The turning core of a simple lock in a boat latch's handle. A tubular key turns it a quarter turn, and it turns a flat cam behind the handle. Depths are from the handle's front face.

- Housing: recess 10 mm in diameter and 6 mm deep, then a 7.5 mm bore to the back face at 10.5 mm.
- Key: inside splines, 20 teeth, 5.5 mm over the roots and 4.65 mm over the tips; outside 6.8 mm.
- Cam: 1.5 mm thick, with a hole 6.65 mm in diameter and 4.75 mm across two flats. An M3 × 5 screw with a 6.9 mm flange holds it.
- A 5 × 1.5 mm O-ring must hold the plug where it is left.
- Up to 1 N m from the key; salt water.
- The user must see whether it is locked.
- 20,000 a year.

Twenty fine splines on a part this small would be slow to cut, so at 20,000 a year it is metal injection moulded in 316. Only the M3 thread is tapped afterwards. The splines run along the tool's pull, and two slides form the O-ring groove.

The splines measure 5.3 mm over their tips, 0.2 mm under the key's, with a 0.3 mm chamfer to lead it on. A 9 mm collar rests on the recess floor and stops the plug falling through. Below it, a 7.3 mm journal runs in the bore and ends 0.4 mm behind the handle, which gives the plug its end play.

The groove is 5.25 mm in diameter, so the O-ring is squeezed by 25%. The flatted tail is 1.3 mm long, shorter than the cam is thick, so the screw clamps the cam and not the tail. An index line on the face shows the state.

CAD program (CadQuery, mm):

```python
"""Lock plug. Built at its depth in the handle."""

from math import cos, radians, sin
import cadquery as cq

HEEL_T = 10.5
RECESS_D = 10
RECESS_H = 6
SPLINES, SPLINE_D, SPLINE_H, SPLINE_PLAY = 20, 5.5, 0.45, 0.2
PLUG_Z, PLUG_CHAMFER, INDEX_W, INDEX_H = 0.3, 0.3, 0.8, 0.3
PLUG_COLLAR_D, PLUG_COLLAR_T, JOURNAL_D, END_PLAY = 9, 1.2, 7.3, 0.4
RING_Z = 8.4
RING_GROOVE_D = 5.25
RING_GROOVE_W = 2
TAIL_D = 6.5
TAIL_AF = 4.6
TAIL_L = 1.3
SCREW_D = 3
TAP_DRILL = 2.5
TAP_L = 5.7
DRILL_L = 6.6
TONGUE_Z = HEEL_T + END_PLAY


def double_d(diameter, width):
    """A circle between two flats at +-X."""
    return cq.Sketch().circle(diameter / 2).rect(width, 2 * diameter, mode="i")


def spline_points(diameter):
    """The corners of the serration that plug and key share."""
    step = 360 / SPLINES
    tooth = [(diameter / 2 - SPLINE_H, -0.4), (diameter / 2, -0.1), (diameter / 2, 0.1), (diameter / 2 - SPLINE_H, 0.4)]
    return [(r * cos(radians((k + f) * step)), r * sin(radians((k + f) * step))) for k in range(SPLINES) for r, f in tooth]


def ring_of(outer_d, bore_d, height):
    return cq.Workplane("XY").circle(outer_d / 2).circle(bore_d / 2).extrude(height)


tapped = True

tip_r = (SPLINE_D - SPLINE_PLAY) / 2 - PLUG_CHAMFER
tip = cq.Workplane(obj=cq.Solid.makeCone(tip_r, tip_r + RECESS_H, RECESS_H, pnt=cq.Vector(0, 0, PLUG_Z)))
# index line: along the handle's length (Y) when unlocked, across it when locked
index = cq.Workplane("XY", origin=(0, 0, PLUG_Z)).box(INDEX_W, SPLINE_D, INDEX_H, centered=(True, True, False))
collar = cq.Workplane("XY", origin=(0, 0, RECESS_H - PLUG_COLLAR_T)).circle(PLUG_COLLAR_D / 2).extrude(PLUG_COLLAR_T)
journal = cq.Workplane("XY", origin=(0, 0, RECESS_H)).circle(JOURNAL_D / 2).extrude(TONGUE_Z - RECESS_H)
groove = ring_of(RECESS_D, RING_GROOVE_D, RING_GROOVE_W).translate((0, 0, RING_Z - RING_GROOVE_W / 2))
tail = (
    cq.Workplane("XY", origin=(0, 0, TONGUE_Z))
    .transformed(rotate=(0, 0, 90))
    .placeSketch(double_d(TAIL_D, TAIL_AF))
    .extrude(TAIL_L)
)

plug = (
    cq.Workplane("XY", origin=(0, 0, PLUG_Z))
    .polyline(spline_points(SPLINE_D - SPLINE_PLAY))
    .close()
    .extrude(RECESS_H - PLUG_Z)
    .intersect(tip)
    .cut(index)
    .union(collar)
    .union(journal)
    .cut(groove)
    .union(tail)
)
plug = plug.faces(">Z").workplane().hole(TAP_DRILL, DRILL_L)
if tapped:
    plug = plug.faces(">Z").workplane().hole(SCREW_D, TAP_L)

result = plug
```
